This piece fills the space between an aircraft's pod and its removable left wing, and locates that wing.

Coordinates: x from the centreline, y aft, z up from the pod's seam. The pod's half width at the seam is 33 mm at y 0, 31 at 50, 27 at 100 and 18 at 150. The wing's root face is at x 62: nose at y -16, trailing edge at y 154 and 3 mm thick, flat underside at z -4, top at z 20.

Passing through or entering: the 6 mm spar at y 38, z 4.5; a 3 mm pin at y 84, z 0.4, reaching in to x 44; a socket 16 x 8 mm, 7 deep, at y 56, z 5, with leads to the pod; and the wing's tongue, 10 mm wide, z -1 to 6, reaching in to x 47. An M3 x 8 cap screw from above at x 52, y 21 holds the tongue.

Each wing lifts 15 N at worst. On its cradle the aircraft's 10 N rests on the undersides of the two fairings. Forty a year, used in sun.

The wing's joint face has to be flat and its holes in true position, so the fairing is printed standing on that face, in ASA for the sun. The hollow then opens upward, toward the pod, and the socket's leads run through it.

The skin is about 1 mm thick and the joint face 1.2 mm. Material stays solid along the trailing edge and where something bears: a tube round the spar with a 1.8 mm web from skin to skin, blocks round the pin and the tongue, and a box round the socket. The spar's hole is 6.2 mm and the pin's 3.2 mm, chamfered at the joint so that the wing finds them.

The screw's head sinks to z 9.5. That leaves 3.5 mm of roof above the tongue and lets the 8 mm screw reach 4.5 mm into it. Tightening pulls the tongue up against the roof. The inner end is trimmed to the pod's shape with a 0.2 mm gap for glue.

CAD program (CadQuery, mm):

```python
"""Left root fairing."""

import math
import cadquery as cq

PLAY = 0.2  # between printed or routed pieces that are pushed together
POD = [(-243, 1.5, 1.5, 1.5, 2), (-242, 5, 5.5, 5.5, 2), (-239, 9.5, 11, 11, 2.1), (-232, 15, 17.5, 17.5, 2.2), (-215, 23.5, 26, 27, 2.3),
       (-190, 30, 33, 34, 2.3), (-150, 34, 39, 39, 2.3), (-100, 35, 42, 40, 2.3), (-50, 34.5, 41.5, 37, 2.3), (0, 33, 38, 33, 2.3),
       (50, 31, 32, 28, 2.3), (100, 27, 26, 23, 2.3), (150, 18, 18.5, 16.5, 2.1), (182, 11.3, 11.3, 10.8, 2), (197, 9.5, 9.5, 9.5, 2), (207, 9, 9, 9, 2)]
POD_DRAFT = 3
WALL = 1
FAIRING_X, ROOT_X, FOAM_END = 62, 64, 350
LE_ROOT, GLOVE = -3, 13  # the straight leading edge, and how far the root stands ahead of it
CROWN_ROOT, GLOVE_RISE = 16, 4
NOSE_Z, FLAT_Z, KNEE_Y, WING_SLOPE = -1, -4, 90, 0.21  # the top is a plane from the knee aft
TE_Y, TE_SWEEP = 128, 0.09  # the trailing edge at x = FOAM_END, and how it runs aft toward the root
EDGE = 3  # thickness of the trailing edge
SPAR_Y = 38
SPAR_Z = 4.5
SPAR_D = 6
PIN_D = 3
PIN_Z = 0.4
ROOT_PIN_LENGTH = 70
ROOT_PIN = (44, 84)
PLUG = (16, 8)
PLUG_Y = 56
PLUG_Z = 5
PLUG_DEPTH = 7
LOCK_X, LOCK_Y, LOCK_Z, LOCK_SEAT, TONGUE = 52, 21, 6, 9.5, (10, 7)  # the wing's screw, and the tongue that it holds
M3_CLEAR = 3.4


def tan(degrees):
    return math.tan(math.radians(degrees))


def about(middle, size):
    return middle - size / 2, middle + size / 2


def block(xs, ys, zs):
    """A pad or pocket between limits."""
    size = [b - a for a, b in (xs, ys, zs)]
    return cq.Workplane("XY").box(*size, centered=False).translate((xs[0], ys[0], zs[0]))


def boss(d, start, plane, length):
    """A round boss, or the tool for a round hole."""
    return cq.Workplane(plane, origin=start).circle(d / 2).extrude(length)


def faired(rows, shares):
    """Rows at these shares of the whole run, on curves that pass through the given ones and never overshoot them."""
    steps = [math.hypot(b[0] - a[0], b[1] - a[1]) for a, b in zip(rows, rows[1:])]
    rates = [[(v - u) / h for u, v in zip(a, b)] for a, b, h in zip(rows, rows[1:], steps)]
    slopes = [rates[0], *([2 * p * q / (p + q) if p * q > 0 else 0 for p, q in zip(a, b)] for a, b in zip(rates, rates[1:])), rates[-1]]
    run, out = [0], []
    for step in steps:
        run.append(run[-1] + step)
    for share in shares:
        k = min(sum(r <= share * run[-1] for r in run), len(steps)) - 1
        t, h = (share * run[-1] - run[k]) / steps[k], steps[k]
        out.append([(1 + 2 * t) * (1 - t) ** 2 * a + t * (1 - t) ** 2 * h * p + t * t * (3 - 2 * t) * b + t * t * (t - 1) * h * q
                    for a, b, p, q in zip(rows[k], rows[k + 1], slopes[k], slopes[k + 1])])
    return out


def arch(y, half, high, fullness, draft=0):
    """Half a section, from the seam over the top (or under the belly) to the seam."""
    lean, points = tan(draft) * abs(high), []
    for k in range(13):
        across, rise = math.cos(k * math.pi / 12), round(math.sin(k * math.pi / 12), 9)
        swell = (abs(across) ** fullness + rise ** fullness) ** (-1 / fullness)
        points.append(cq.Vector((half - lean * rise * swell) * across * swell, y, high * rise * swell))
    ways = [cq.Vector(-lean, 0, way * high) * (math.pi / 12) for way in (1, -1)]
    return cq.Edge.makeSpline(points, tangents=ways, parameters=list(range(13)), scale=False)


def pod_body(inset=0.0):
    """The pod, so far inside its skin."""
    rows, sections = faired(POD, [(k / 39) ** 1.4 for k in range(40)]), []
    for k, (y, *sizes, fullness) in enumerate(rows):
        before, after = rows[max(k - 1, 0)], rows[min(k + 1, len(rows) - 1)]
        slants = [math.atan2(after[i] - before[i], after[0] - before[0]) for i in (1, 2, 3)]
        half, top, bottom = (size - inset * math.cos(slant) for size, slant in zip(sizes, slants))
        y += inset * math.sin(sum(slants) / 3)
        sections.append(cq.Wire.assembleEdges([arch(y, half, high, fullness, POD_DRAFT) for high in (top, -bottom)]))
    return cq.Solid.makeLoft(sections)


def trailing_edge(x):
    return TE_Y + TE_SWEEP * (FOAM_END - x)


def wing_back(x, y):
    """The height of the wing's top aft of the knee."""
    return FLAT_Z + EDGE + WING_SLOPE * (trailing_edge(x) - y)


def wing_section(x, inset=0.0):
    """A flat-bottomed section."""
    glove = 1 + (ROOT_X - x) / 200
    le, te = LE_ROOT - GLOVE * glove, trailing_edge(x)
    top, knee_z = CROWN_ROOT + GLOVE_RISE * glove, wing_back(x, KNEE_Y)
    flat, tail = FLAT_Z, FLAT_Z + EDGE
    tail += 10 * inset * (knee_z - tail) / (te - KNEE_Y) - inset  # a hollow stops ten walls short of the trailing edge
    le, te, top, flat, knee_z = le + inset, te - 10 * inset, top - inset, flat + inset, knee_z - inset
    back = [(root, knee_z + (top - knee_z) * share) for root, share in ((1, 0), (0.88, 0.6), (0.76, 0.93))]
    front = [(root, NOSE_Z + (top - NOSE_Z) * share) for root, share in ((0.64, 1), (0.48, 0.9), (0.32, 0.66), (0.16, 0.32), (0, 0))]
    under = [(root, NOSE_Z + (flat - NOSE_Z) * share) for root, share in ((-0.15, 0.68), (-0.3, 0.96), (-0.42, 1))]
    nose = back + front + under  # by the square root of the distance from the leading edge
    points = [cq.Vector(x, le + (KNEE_Y - le) * root ** 2, z) for root, z in nose]
    corners = [points[-1], cq.Vector(x, te, flat), cq.Vector(x, te, tail), points[0]]
    return cq.Wire.assembleEdges([
        cq.Edge.makeSpline(points, parameters=[1 - root for root, _ in nose]),
        *(cq.Edge.makeLine(a, b) for a, b in zip(corners, corners[1:])),
    ])


def wing_body(x0, x1, inset=0.0):
    return cq.Solid.makeLoft([wing_section(x, inset) for x in (x0, x1)])


def make_left_fairing():
    inner, pocket = 14, LOCK_X - 6  # it starts inside the pod and is trimmed to it
    room = (
        cq.Workplane(obj=wing_body(inner - 1, FAIRING_X - 1.2, WALL).moved(cq.Location((0, 0.4, 0))))
        .cut(boss(SPAR_D + 3.4, (0, SPAR_Y, SPAR_Z), "YZ", ROOT_X))
        .cut(block((0, ROOT_X), about(SPAR_Y, 1.8), (-20, 30)))
        .cut(block((ROOT_PIN[0], ROOT_X), about(ROOT_PIN[1], PIN_D + 3), (-20, 30)))
        .cut(block((FAIRING_X - PLUG_DEPTH, ROOT_X), about(PLUG_Y, PLUG[0] + 3.4), about(PLUG_Z, PLUG[1] + 3.4)))
        .cut(block((pocket, ROOT_X), about(LOCK_Y, TONGUE[0] + 3), (-20, 30)))
    )
    fairing = (
        cq.Workplane(obj=wing_body(inner, FAIRING_X))
        .cut(room)
        .cut(boss(SPAR_D + PLAY, (0, SPAR_Y, SPAR_Z), "YZ", ROOT_X))
        .cut(boss(PIN_D + PLAY, (ROOT_PIN[0] - 1, ROOT_PIN[1], PIN_Z), "YZ", ROOT_PIN_LENGTH))
    )
    return (
        fairing.faces(">X").edges("%CIRCLE").chamfer(0.5)
        .cut(block((pocket, ROOT_X), about(PLUG_Y, PLUG[0] + PLAY), about(PLUG_Z, PLUG[1] + PLAY)))
        .cut(block((pocket - 1, ROOT_X), about(LOCK_Y, TONGUE[0] + 2 * PLAY), (LOCK_Z - TONGUE[1] - 2 * PLAY, LOCK_Z)))
        .cut(boss(M3_CLEAR, (LOCK_X, LOCK_Y, LOCK_Z - 1), "XY", 20))
        .cut(boss(6.2, (LOCK_X, LOCK_Y, LOCK_SEAT), "XY", 20))
        .cut(cq.Workplane(obj=pod_body(-PLAY)))
    )


result = make_left_fairing()
```
